- Carries the axle of one rover wheel in the hull's side wall. Distances run outward from the wall's outer face.
- Wall: 3 mm sheet with a 34.2 mm hole, and four 4.5 mm holes at ±21.5 mm along and ±8 mm up from the axle.
- Behind the wall: a motor mount with a 34.0 mm bore and M4 threads behind those four holes. The motor must line up with the axle.
- Bearings: two 608 (8 x 22 x 7 mm), lying from -3 to 4 mm and from 16 to 23 mm on the axle. They must stay put both ways.
- Seal: a felt ring, 26 mm outside and 3 mm thick, outboard of the bearings.
- The turning wheel hub begins at 30 mm.
- Load: 74 N upward at 45 mm, and 52 N sideways at the tread, 72.5 mm from the axle.
- Dry sand and dust.
- 18 a year.

The wheel hangs outside its bearings, so the outer one takes (74 x 44.5 + 52 x 72.5) / 19 = 372 N. What matters is that the two seats are in line. I turn the housing from 6061 with one straight 22 mm bore from -3 to 25.5 mm, so both seats are cut in one chucking.

A 19 mm shoulder stops the inner bearing. A groove of 23 x 1.1 mm at 23 mm takes a standard circlip outside the outer one, and a loose 12 mm sleeve between the two bearings completes the row. Beyond it the bore opens to 26 mm for the felt. The body is 30 mm across, which leaves 4 mm round the bearings, and it ends at 28.5 mm, 1.5 mm short of the hub.

The 33.95 mm spigot reaches 6 mm inward. It passes the wall's hole with play and enters the motor mount by 3 mm with only 0.05 mm. So the housing centres the motor, and the laser-cut hole doesn't matter. The 5 mm flange is 55 mm across, enough for M4 heads on the four holes.

The model, in build123d:

```python
"""Bearing housing."""

from collections import namedtuple
from build123d import *

UP = (0, 0, 1)
FRONT = (1, 0, 0)
LEFT = (0, 1, 0)
BOTH = (-1, 1)
M4 = 4
CLEAR = {2: 2.4, 3: 3.4, 4: 4.5, 6: 6.6}
Round = namedtuple("Round", "start outside inside edge")  # a turned piece: steps of (diameter, z where it ends), and its chamfers
Groove = namedtuple("Groove", "d start width")
THICK = 3
BEARING_D = 22
BEARING_W = 7
SLEEVE_L = 12
INNER_BEARING_Z = -3
OUTER_BEARING_Z = INNER_BEARING_Z + BEARING_W + SLEEVE_L
STACK_END = OUTER_BEARING_Z + BEARING_W
SPIGOT_D = 34
FLANGE_D = 55
FLANGE_T = 5
FELT_D = 26
FELT_Z = 25.5
BEARING_HOUSING = Round(-6, [(SPIGOT_D - 0.05, 0), (FLANGE_D, FLANGE_T), (30, FELT_Z + THICK)], [(19, INNER_BEARING_Z), (BEARING_D, FELT_Z), (FELT_D, FELT_Z + THICK)], 0.4)
BORE_GROOVE = Groove(23, STACK_END, 1.1)  # DIN 472 22 x 1
MOUNT_SCREWS = [(s * 21.5, t * 8) for s in BOTH for t in BOTH]


def facing(point, normal=UP, along=None):
    """A place at the point whose z is the normal."""
    return Location(Plane(tuple(point), x_dir=along or (LEFT if abs(tuple(normal)[0]) > 0.99 else None if abs(tuple(normal)[0]) > 0.01 else FRONT), z_dir=normal))


def at_height(points, z):
    return [(x, y, z) for x, y in points]


def through(d, points, normal=UP):
    with Locations(*[facing(p, normal) for p in points]):
        Hole(d / 2)


def rectangle(x0, x1, y0, y1, radius=0, mode=Mode.ADD):
    with Locations(((x0 + x1) / 2, (y0 + y1) / 2)):
        if radius:
            RectangleRounded(x1 - x0, y1 - y0, radius, mode=mode)
        else:
            Rectangle(x1 - x0, y1 - y0, mode=mode)


def contour(shape, inside=False):
    """(diameter, z) along the outside or the bore of a turned piece, its proud corners chamfered."""
    steps, way, points, z = shape.inside if inside else shape.outside, -1 if inside else 1, [], shape.start
    for k, (d, end) in enumerate(steps):
        before, after = (min(shape.edge, 0.3 * way * (d - steps[n][0])) if 0 <= n < len(steps) else shape.edge for n in (k - 1, k + 1))
        points += [(d - 2 * way * before, z), (d, z + before)] if before > 0.05 else [(d, z)]
        points += [(d, end - after), (d - 2 * way * after, end)] if after > 0.05 else [(d, end)]
        z = end
    return points


def section(shape):
    """The half section of a turned piece, to be revolved about z."""
    bore = contour(shape, inside=True) or [(0, shape.start), (0, shape.outside[-1][1])]
    with BuildSketch(Plane.XZ) as half:
        Polygon(*[(d / 2, z) for d, z in contour(shape) + bore[::-1]], align=None)
    return half.sketch


def groove_section(groove, mouth_d):
    with BuildSketch(Plane.XZ) as half:
        rectangle(*sorted((groove.d / 2, mouth_d / 2)), groove.start, groove.start + groove.width)
    return half.sketch


with BuildPart() as housing:
    revolve(section(BEARING_HOUSING), Axis.Z)
    revolve(groove_section(BORE_GROOVE, BEARING_D - 1), Axis.Z, mode=Mode.SUBTRACT)
    through(CLEAR[M4], at_height(MOUNT_SCREWS, FLANGE_T))

result = housing.part
```
